The left side of a hand-set camera tilt needs an upright cheek. Measure y rearward from the craft's centre and h up from the top of the mount's base plate, which runs from y -48 to 46, in mm.
- The cheek stands between the platform's lug, 24.9 from the mount's middle, and a flat stay whose inner face is at 30.
- The platform turns on an M3 screw at y 36, h 6.5.
- When level, the platform's side strip rests at h 8, anywhere from y -48 to -11. The strip has a round boss of radius 4 about y 0, h 8.5.
- The stay is clamped by an M3 screw at h 4. It slides from y -44 (level) to y -29 (full tilt) and must stop there. Its lock nut, 5.5 across flats, is on the inner side and out of a spanner's reach.
- M2 x 6 screws come up through the 2.5 base at y -18 and 41.
- Landing load: up to 300 N between clamp and pivot.
- 200 a year.

Pivot, rest, slide and stop can all be cut in one flat piece, so I profile the cheek from 5 mm plate in 7075-T6. That thickness fills the space between lug and stay.

It is 94 mm long. The front is 8 mm high and forms the strip's rest. Behind it the edge drops to 4 mm, which clears the boss by 0.5 mm. An ear of 5 mm radius surrounds the 3.2 mm pivot bore.

The clamp slot is 3.1 mm wide and ends where the tilt must stop. On the inner face a channel 5.6 mm wide and 2.5 mm deep holds the nut by its flats, so one key sets the tilt. The channel is open at the front.

The low waist is the weak section. There 300 N acts up to 4.5 mm off centre: 1,350 N mm on 13.3 mm³ plus 15 MPa of direct stress, about 116 MPa in all, against a yield of about 500. Two blind M2 threads hold the cheek down.

CAD program (build123d, mm):

```python
"""Left tilt cheek, lying flat with its inner face up. x is the brief's y; y is the height above the ground, so the brief's h 0 is at y = BASE_Z = 104.5."""

import math
from build123d import *

SPACER_L = 3
BATTERY_PAD = (12, 84, 2)
PACK_H, STRAP_T, PACK_CLEAR = 50, 2, 5  # battery, strap and ground clearance under the craft; here they only help to set BASE_Z
BATTERY_Z = PACK_CLEAR + STRAP_T + PACK_H + BATTERY_PAD[2]  # underside of the craft's battery plate
PLATE_T = 3
POST_L = 28
LOWER_Z = BATTERY_Z + PLATE_T + SPACER_L  # underside of the lower plate
FLOOR_Z = LOWER_Z + PLATE_T
ROOF_Z = FLOOR_Z + POST_L
DECK_Z = ROOF_Z + PLATE_T
M2 = 2
M2_CORE = 1.6
RAIL_R = 1.6
MOUNT_FRONT = -48
MOUNT_REAR = 46
BASE_T = 2.5
DAMPER_H = 3
BASE_Z = DECK_Z + DAMPER_H + BASE_T  # top of the base
TILT_T, TILT_TOP, TILT_EAR_R, TILT_HEEL_ANGLE = 5, BASE_Z + 8, 5, 30
TILT_WAIST_YS, TILT_WAIST_Z, TILT_SCREW_YS, TILT_THREAD = (-11, -7), BASE_Z + 4, (-18, 41), 4.5
PIVOT_Y, PIVOT_Z, PIVOT_BORE, TILT_RANGE = 36, BASE_Z + 6.5, 3.2, 35
CLAMP_Y = -44
CLAMP_Z = BASE_Z + 4
STAY_PIN_Y = 0
STAY_PIN_Z = BASE_Z + 8.5
CLAMP_SLOT = 3.1
NUT_CHANNEL, NUT_CHANNEL_RUN = (5.6, 2.5), 5  # holds the clamp's M3 nut by its flats, and runs on past the slot
STAY_L = math.hypot(STAY_PIN_Y - CLAMP_Y, STAY_PIN_Z - CLAMP_Z)
RAISED = Vector(STAY_PIN_Y - PIVOT_Y, STAY_PIN_Z - PIVOT_Z).rotate(Axis.Z, -TILT_RANGE) + Vector(PIVOT_Y, PIVOT_Z)
CLAMP_END = RAISED.X - math.sqrt(STAY_L**2 - (RAISED.Y - CLAMP_Z) ** 2)  # the slot's end stops the tilt


def polygon(points, radius=0):
    turn = sum(a[0] * b[1] - b[0] * a[1] for a, b in zip(points, points[1:] + points[:1]))
    with BuildSketch() as sketch:
        Polygon(*(points if turn > 0 else points[::-1]), align=None)
        if radius:
            fillet(sketch.vertices(), radius)
    return sketch.sketch


def turned(profile):
    with BuildPart() as part:
        with BuildSketch(Plane.XZ):
            add(polygon(profile))
        revolve(axis=Axis.Z)
    return part.part


def blind(d, core, thread, drilled):
    """The room of a blind tapped hole under z = 0, with the drill's point."""
    return turned([(0, 0), (d / 2, 0), (d / 2, -thread), (core / 2, -thread), (core / 2, -drilled), (0, -drilled - 0.18 * core)])


side = -1

a, (step, waist) = -side, TILT_WAIST_YS
crest = Vector(PIVOT_Y, PIVOT_Z) + Vector(0, TILT_EAR_R).rotate(Axis.Z, -TILT_HEEL_ANGLE)
heel = crest.Y - (MOUNT_REAR - crest.X) * math.tan(math.radians(TILT_HEEL_ANGLE))
outline = [(MOUNT_FRONT, BASE_Z), (MOUNT_REAR, BASE_Z), (MOUNT_REAR, heel), (crest.X, crest.Y), (PIVOT_Y, TILT_WAIST_Z), (waist, TILT_WAIST_Z), (step, TILT_TOP), (MOUNT_FRONT, TILT_TOP)]
with BuildPart() as cheek:
    with BuildSketch() as profile:
        add(polygon([(a * y, z) for y, z in outline]))
        with Locations((a * PIVOT_Y, PIVOT_Z)):
            Circle(TILT_EAR_R)
        fillet([v for v in profile.vertices() if abs(v.Y - TILT_WAIST_Z) < 0.01], RAIL_R)
        with Locations((a * PIVOT_Y, PIVOT_Z)):
            Circle(PIVOT_BORE / 2, mode=Mode.SUBTRACT)
        with Locations((a * (CLAMP_Y + CLAMP_END) / 2, CLAMP_Z)):
            SlotCenterToCenter(CLAMP_END - CLAMP_Y, CLAMP_SLOT, mode=Mode.SUBTRACT)
    extrude(amount=TILT_T)
    with BuildSketch(Plane.XY.offset(TILT_T)):
        with Locations((a * MOUNT_FRONT, CLAMP_Z)):
            RectangleRounded(2 * (CLAMP_END + NUT_CHANNEL_RUN - MOUNT_FRONT), NUT_CHANNEL[0], RAIL_R)
    extrude(amount=-NUT_CHANNEL[1], mode=Mode.SUBTRACT)
    with Locations(*[Pos(a * y, BASE_Z, TILT_T / 2) * Rot(90, 0, 0) for y in TILT_SCREW_YS]):
        add(blind(M2, M2_CORE, TILT_THREAD, TILT_THREAD + 1.5), mode=Mode.SUBTRACT)

result = cheek.part
```
